Two flat bars, one over the other, swing the legs of a toy spider in opposite time. Describe the upper one at mid-stroke: x across, y rearward, z = 0 on the crank's axis, in mm. The lower one serves the mirror image in x, below z = 0. 200,000 a year in all.

- Moved ±1.75 along y by an eccentric 9 across, at x 11 to 15, which circles about y = 66.7.
- Guided by fixed 2.6 pins at (0, −8) and (0, 24).
- Drives upright lever pins of 4 at (6.1, −10.4), (−9.4, −1) and (−8.4, 14.8), and of 5 at (19.1, 6.1). They also shift up to 1.3 each way in x.
- Clears the lower bar's pins, which stand at the mirrored places and move the opposite way.
- Room: z 0 to 2.75, for the lower bar 0 to −2.6, except at the eccentric; a water tank begins at y = −16. Lever bodies come in to x = 24 at y = 8 and to x = 20.2 at y = 23; a gearbox fills x −10.6 to 10.6 from y = 52 back.
- A forced leg puts 126 N on the 5 pin.
- Air damp from mist.

Since the lower bar's pins mirror the upper's, one shape turned over serves as both, from one mould.

Damp decides the material. The bar is about 89 mm long, and its front end passes the tank by only 0.3 mm at full stroke. Nylon that grew by half a percent would use that up over the 81 mm from the crank. Acetal hardly swells, and it slides well.

The plate is 2.4 mm thick, which leaves 0.1 mm to the middle plane and 0.25 mm above. The forced pin presses on its slot with 126 / (5 × 2.4) = 10.5 MPa.

Slots across the bar, 0.15 mm wider than their pins, push the levers along y and let them shift in x. Two larger windows pass pins of the other bar, and the outline is cut back round the other two. The fork is 9.2 mm wide. Its cheeks are 5 mm high, so the eccentric keeps its contact as it rises and falls.

CAD program (CadQuery, mm):

```python
"""Slotted bar. The upper bar, in the middle of its stroke, z = 0 on the crank's axis; the lower one is the same piece turned over.
It is of acetal, so that damp doesn't lengthen it toward the tank, and it runs on a nylon eccentric."""

import math
import cadquery as cq

LEG_ROOTS = [(20.7, -20.7, -35), (26.6, -5.9, -15.7), (27.8, 7.5, 8.7), (24, 23.5, 28.8)]  # pivot x, y and mean heading on the left side
MODULE = 0.5
PINION_Z = 10
AXLE_Z = 30
CRANK_Z = 48
RUN_PLAY = 0.1
TYRE_D = 28
AXLE_AT = (84, TYRE_D / 2)
BAR_Z, BAR_T, BAR_GAP = 28.75, 2.4, 0.2  # the crank's axis lies between the two bars
THROW, ECCENTRIC_D, ECCENTRIC_X, ECCENTRIC_W = 1.75, 9, 11, 4
LONG_TAIL, SHORT_TAIL = 18, 9
TAILS = [LONG_TAIL, LONG_TAIL, SHORT_TAIL, LONG_TAIL]  # the third pair of legs swings twice as far
TAIL_PIN_D = {LONG_TAIL: 4, SHORT_TAIL: 5}
PIN_PLAY = 0.15
JAW_T = 3.4
GUIDES, GUIDE_D = [(0, -8), (0, 24)], 2.6


def polar(radius, degrees, centre=(0, 0)):
    return (centre[0] + radius * math.cos(math.radians(degrees)), centre[1] + radius * math.sin(math.radians(degrees)))


LEGS = [(side, k) for side in (1, -1) for k in range(4)]


def bar_of(side, k):
    """1 for the upper bar, which takes left legs 1 and 3 and right legs 2 and 4; -1 for the lower."""
    return side * (-1) ** k


def pivot(side, k):
    return (side * LEG_ROOTS[k][0], LEG_ROOTS[k][1])


def heading(side, k, stroke):
    """Where the leg points when its bar stands at that share of the stroke."""
    angle = math.degrees(math.asin(math.sin(math.radians(LEG_ROOTS[k][2])) - stroke * bar_of(side, k) * THROW / TAILS[k]))
    return angle if side > 0 else 180 - angle


def tail_pin(side, k, stroke):
    return polar(-TAILS[k], heading(side, k, stroke), pivot(side, k))


def centres(a, b):
    return MODULE * (a + b) / 2


SECOND_AT = polar(centres(PINION_Z, AXLE_Z), 113, AXLE_AT)
CRANK_AT = (SECOND_AT[0] - math.sqrt(centres(PINION_Z, CRANK_Z) ** 2 - (BAR_Z - SECOND_AT[1]) ** 2), BAR_Z)

low, high = BAR_GAP / 2, BAR_GAP / 2 + BAR_T
inner, out, jaw, crank = ECCENTRIC_X + 0.2, ECCENTRIC_X + ECCENTRIC_W + 0.7, ECCENTRIC_D / 2 + RUN_PLAY, CRANK_AT[0]

bar = (
    cq.Workplane("XY", origin=(0, 0, low))
    .polyline([
        (-1.8, -14), (11.5, -14), (19, -1), (23.6, 2.5), (23.6, 9.8), (19.3, 15), (19.3, 40), (out + 4.8, 50),
        (out + 4.8, crank + jaw + JAW_T), (out, crank + jaw + JAW_T), (out, crank - jaw), (inner, crank - jaw),
        (inner, 38), (3.2, 29.5), (-3.2, 29.5), (-13.8, 19), (-13.8, -4.5), (-3.2, -4.5), (-3.2, -9.5),
    ])
    .close()
    .extrude(BAR_T)
)

for side, k in LEGS:
    (xa, ya), (xb, yb), d = tail_pin(side, k, 1), tail_pin(side, k, -1), TAIL_PIN_D[TAILS[k]]
    if bar_of(side, k) > 0:  # a slot for each of its own levers
        width = d + PIN_PLAY
        length, angle = abs(xa - xb) + 0.5 + width, 0
    elif side > 0:  # a window for the other bar's pins
        width = d + 0.8
        length, angle = math.hypot(xa - xb, 4 * THROW) + width, math.degrees(math.atan2(4 * THROW, xb - xa))
    else:
        continue
    bar = (
        bar.pushPoints([((xa + xb) / 2, (ya + yb) / 2)])
        .slot2D(length, width, angle)
        .cutBlind(BAR_T)
    )

bar = bar.pushPoints(GUIDES).slot2D(GUIDE_D + 2 * THROW + 0.7, GUIDE_D + 0.25, 90).cutBlind(BAR_T)

# the fork that the eccentric works in
for way in (1, -1):
    cheek = [(crank + way * y, z) for y, z in ((jaw, 0.3 - high), (jaw + 0.3, -high), (jaw + JAW_T, -high), (jaw + JAW_T, high), (jaw, high))]
    bar = bar.union(cq.Workplane("YZ", origin=(inner, 0, 0)).polyline(cheek).close().extrude(out + 1 - inner))
bridge = cq.Workplane("XY", origin=(out, crank, -high)).box(3.4, 2 * (jaw + JAW_T), low + high, centered=(False, True, False))

result = bar.union(bridge)
```
